A robot tool's round housing is bolted up from sections. This one joins the base to the section above. Heights are from its lower face.

- Base below: 127 mm bore; twelve M3 threads on a 136 mm circle at 27, 43.5, 76.5, 93, 145.5, 163.5, 197.5, 213, 267, 280.5, 316.5 and 333°.
- Section above, at 67 mm: 123.9 mm spigot, 1.8 mm long; sixteen M3 screws on a 136 mm circle, every 22.5° from 14°.
- The base has 48 mm wide slots at 0, 120 and 240°. Wires and a technician's view of the mechanism need these openings to continue at least 50 mm up.
- The section is lowered over a mechanism that reaches 58.5 mm from the axis.
- Both drives together squeeze it with up to 3,650 N.
- All screws are turned with straight keys from above.
- Two a year.

The part must centre two neighbours, clear the mechanism and stay open at three places. I turn it from 6061-T6, so both centring diameters come from the same axis, then mill the slots and drill.

The bore is 118 mm, 0.5 mm clear of the mechanism at its widest, and the wall is 3 mm. Three slots, 48 mm wide and 57 mm high, cut through the foot and leave three legs under a closed ring. Each leg is about 77 mm of arc, so 3,650 N / (3 × 77 × 3 mm²) gives about 5 MPa of plain compression. But the flanges meet outside the wall. With the load on the screw circle, 7.5 mm from the wall's middle, and the legs reckoned as flat, 3,650 N × 7.5 mm / (3 × 77 × 3² / 6 mm³) adds about 79 MPa of bending. 6061-T6 yields at about 275 MPa, so 3 mm is still enough.

The lower spigot is 126.9 mm. The upper seat is 124 mm and 2 mm deep, so the 1.8 mm spigot never bottoms and the flanges meet.

The foot screws lie under the upper flange, on the same circle as its threads. Twelve 3.3 mm holes in that flange let a 2.5 mm key pass straight down to them.

The model, in CadQuery:

```python
"""Lower section."""

import math
import cadquery as cq

CLEAR = {2: 2.4, 2.5: 2.9, 3: 3.4, 4: 4.5, 5: 5.5, 8: 9}  # clearance holes
SPIGOT_PLAY, SPIGOT_H, SPIGOT_SEAT = 0.08, 1.8, 2
LEAD = 0.3  # lead-in chamfers
HOUSING_A = -104
LOWER_Z = 110
MIDDLE_Z = 177
LOWER_H = MIDDLE_Z - LOWER_Z
SHELL_R, BORE_R, FLANGE_R, BOLT_R = 62, 59, 72.5, 68
BASE_BORE_R = 63.5
FOOT_T, FLANGE_T = 6, 7
SLOT_W, SLOT_H, SLOT_AS = 48, 57, (0, 120, 240)
KEY_HOLE = 3.3
FOOT_AS = (27, 43.5, 76.5, 93, 145.5, 163.5, 197.5, 213, 267, 280.5, 316.5, 333)  # 145.5, 197.5 and 280.5 are shifted to stand aside from the screws above
ARMS = 16
ARM_STEP = 360 / ARMS
ARM_AS = [ARM_STEP * k - HOUSING_A for k in range(ARMS)]


def polar(r, a):
    return (r * math.cos(math.radians(a)), r * math.sin(math.radians(a)))


BOLTS = [polar(BOLT_R, a) for a in ARM_AS]
FEET = [polar(BOLT_R, a) for a in FOOT_AS]


def spigot(bore_r):
    """The section of a spigot under a flange, from the bore outward."""
    r = bore_r - SPIGOT_PLAY / 2
    return [(BORE_R, -SPIGOT_H), (r - LEAD, -SPIGOT_H), (r, LEAD - SPIGOT_H), (r, 0), (FLANGE_R, 0)]


def top_flange(high):
    """The section of a flange with the seat for a spigot, from the shell upward."""
    return [(SHELL_R, high - FLANGE_T), (FLANGE_R, high - FLANGE_T), (FLANGE_R, high), (SHELL_R + LEAD, high), (SHELL_R, high - LEAD), (SHELL_R, high - SPIGOT_SEAT)]


def slots():
    return (
        cq.Workplane("XY")
        .workplane(offset=SLOT_H)
        .polarArray(SHELL_R, 0, 360, len(SLOT_AS))
        .rect(SLOT_W, SLOT_W)
        .extrude(-LOWER_H)
    )


lower = (
    cq.Workplane("XZ")
    .polyline([*spigot(BASE_BORE_R), (FLANGE_R, FOOT_T), (SHELL_R, FOOT_T), *top_flange(LOWER_H), (BORE_R, LOWER_H - SPIGOT_SEAT)])
    .close()
    .revolve(360, (0, 0, 0), (0, 1, 0))
    .cut(slots())
)
lower = (
    lower.copyWorkplane(cq.Workplane("XY", origin=(0, 0, FOOT_T)))
    .pushPoints(FEET)
    .hole(CLEAR[3], FOOT_T)
)
lower = (
    lower.copyWorkplane(cq.Workplane("XY", origin=(0, 0, LOWER_H)))
    .pushPoints(BOLTS)
    .hole(3, FLANGE_T)
    .pushPoints(FEET)
    .hole(KEY_HOLE, FLANGE_T)
)

result = lower
```
